A sewing table's platform is held up at its left end by the arm of a lever, and hangs there from a chain when lowered. This part links the platform to both. Datum: the platform's underside at its left end; distances run outward.

- Locked: an 8 mm arm, running front to back, lies 62.5 mm out, its top 2.9 mm below datum.
- The arm arrives from the platform's side, sliding 12 mm outward. The platform is then higher, and the arm's underside is 15.8 mm below datum.
- While the platform rises, the arm stands 12 to 15 mm further in.
- From 2 mm outward there is fixed board above. At the top of travel it is 6 mm below datum, except for a pocket 10 mm deep, from 52 to 80 mm out.
- Chain: M4 screw, 15.5 mm out and 14.5 mm below datum.
- Load: 150 N upward, on either.
- 20,000 a year.

The arm slides in from the platform's side, so the hook has to reach under it and come up beyond it, with its nose pointing back. A plate on edge does this: 2 mm S235 from a progressive die, zinc plated, with a flange screwed under the platform.

The slot's floor is 16.5 mm down, 0.7 mm below the arm as it slides in. A 9 mm post rises beyond the arm, and the nose reaches 7 mm past the arm's axis. With the arm 12 mm further in, the nose passes it by about 1 mm. The neck starts 7 mm down, which clears the fixed board by 1 mm at the top of travel; only the nose and post use the pocket.

The plate is 26 mm deep. That leaves 9.5 mm under the slot, stressed to about 90 MPa by 150 N. The flange's screws are 56 mm apart, so the inner one sees about 156 N.

The model, in CadQuery:

```python
"""Left hook."""

from math import asin, cos, degrees, radians, tan
import cadquery as cq

OPENING_W = 603
GAP = 2
PLATFORM_W = OPENING_W - 2 * GAP
DROP = 95  # of the platform, as set by the chains
TUBE = 30
ROD = 8
SHEET, SHEET_R, FLANGE, FLANGE_R, SCREW_LINE = 2, 2, 26, 3, 13.5  # pressed fittings
KNEE = SHEET + SHEET_R
SCREW_HOLE = 4.5
CRANK = 180
SADDLE_GAP = 8.6
AXIS_DEPTH = SADDLE_GAP / 2  # of a rod in its saddle
PAD = 6
CRANK_DEPTH = PAD + ROD / 2  # under the platform, which lies on the cranks by its pads


def crank_angle(drop):
    """The cranks' slope below level with the platform so far down."""
    return degrees(asin((drop + CRANK_DEPTH - TUBE / 2) / CRANK))


REACH_UP, REACH_DOWN = (CRANK * cos(radians(crank_angle(drop))) for drop in (0, DROP))
LEVER_Y = 27
LEVER_ARM = 140
LEVER_X = -362
BAR = 12
SHIFT = 15  # the lever slides to the right to pass its lock


def lever_slope(drop):
    """The lever's slope below level as it holds the platform so far down."""
    return degrees(asin((drop + CRANK_DEPTH + (ROD + BAR) / 2 - AXIS_DEPTH) / LEVER_ARM))


PROUD = 0.4  # of the locked platform, which the play in the saddles takes up
LOCKED_SLOPE = lever_slope(-PROUD)
NOSE, NOSE_H, HOOK_TOP, HOOK_BACK, HOOK_POST = 7, 3, 3, 5.5, 9
HOOK_Y, HOOK_FOOT, HOOK_PITCH, HOOK_NECK, HOOK_THROAT, HOOK_WEB = 5, 76, 56, 7, 16.5, 26
HANGER_X = -327
CHAIN_SCREW_DEPTH = 14.5
CHAIN_LEAN = 12


def arm_depth(reach):
    """Depth under the top of a locked lever arm's axis, so far in front of the pivot."""
    return AXIS_DEPTH + reach * tan(radians(LOCKED_SLOPE))


def pair(pitch, y=0):
    return [(-pitch / 2, y), (pitch / 2, y)]


HOOK_SEAT = abs(LEVER_X) - PLATFORM_W / 2  # beyond the platform's end
HOOK_LIP = ROD / 2 / cos(radians(LOCKED_SLOPE)) - arm_depth(LEVER_Y - HOOK_Y - SHEET) - PROUD
HOOK_SPAN = (-HOOK_FOOT, -4)
HOOK_CHAIN = -(HANGER_X - CHAIN_LEAN - REACH_DOWN + REACH_UP) - PLATFORM_W / 2
HOOK_SCREWS = [(sum(HOOK_SPAN) / 2 + x, y) for x, y in pair(HOOK_PITCH, SCREW_LINE)]


def hook_outline():
    """x runs outward from the platform's end. The nose points right and lies level on the lever's arm, close to its pivot."""
    seat = HOOK_SEAT
    tip, throat = seat - NOSE, seat + HOOK_BACK
    back = throat + HOOK_POST
    nose = [(throat, HOOK_LIP, 1), (tip, HOOK_LIP, 1.5), (tip, HOOK_LIP + NOSE_H, 1.5), (seat - 2, HOOK_TOP, 3), (back, HOOK_TOP, 3)]
    # the left hook reaches round under its arm
    reach = [(seat - SHIFT - 15, -HOOK_NECK, 4), (seat - SHIFT - 4, -HOOK_THROAT, 5), (throat, -HOOK_THROAT, 2)]
    return [(HOOK_SPAN[1], -KNEE, 0), (HOOK_SPAN[1], -HOOK_NECK, 2), *reach, *nose, (back, -HOOK_WEB, 5),
            (-HOOK_FOOT / 2, -HOOK_WEB, 5), (-HOOK_FOOT, -14, 3), (-HOOK_FOOT, -KNEE, 0)]


def rounded(corners):
    """A sketch from corners (x, y, radius)."""
    points = [corner[:2] for corner in corners]
    sketch = cq.Sketch().polygon(points + points[:1])
    for x, y, radius in corners:
        if radius:
            sketch.reset().vertices(cq.selectors.NearestToPointSelector((x, y, 0))).fillet(radius)
    return sketch.reset()


def bent_flange(x0, x1, length, holes, d=SCREW_HOLE):
    """A flange under z = 0 that runs to +y, with its bend down into a plate whose front face is y = 0."""
    c = cos(radians(45))
    return (
        cq.Workplane("YZ", origin=(x0, 0, 0))
        .moveTo(0, -KNEE)
        .threePointArc((KNEE - KNEE * c, -KNEE + KNEE * c), (KNEE, 0))
        .lineTo(length, 0)
        .lineTo(length, -SHEET)
        .lineTo(KNEE, -SHEET)
        .threePointArc((KNEE - SHEET_R * c, -KNEE + SHEET_R * c), (SHEET, -KNEE))
        .close()
        .extrude(x1 - x0)
        .edges("|Z and >Y")
        .fillet(FLANGE_R)
        .faces(">Z")
        .workplane(origin=(0, 0, 0))
        .pushPoints(holes)
        .hole(d)
    )


profile = rounded(hook_outline()).push([(HOOK_CHAIN, -CHAIN_SCREW_DEPTH)]).circle(SCREW_HOLE / 2, mode="s").reset()
plate = cq.Workplane("XZ").placeSketch(profile).extrude(-SHEET)
hook = plate.union(bent_flange(*HOOK_SPAN, FLANGE, HOOK_SCREWS))

result = hook.mirror("YZ")
```
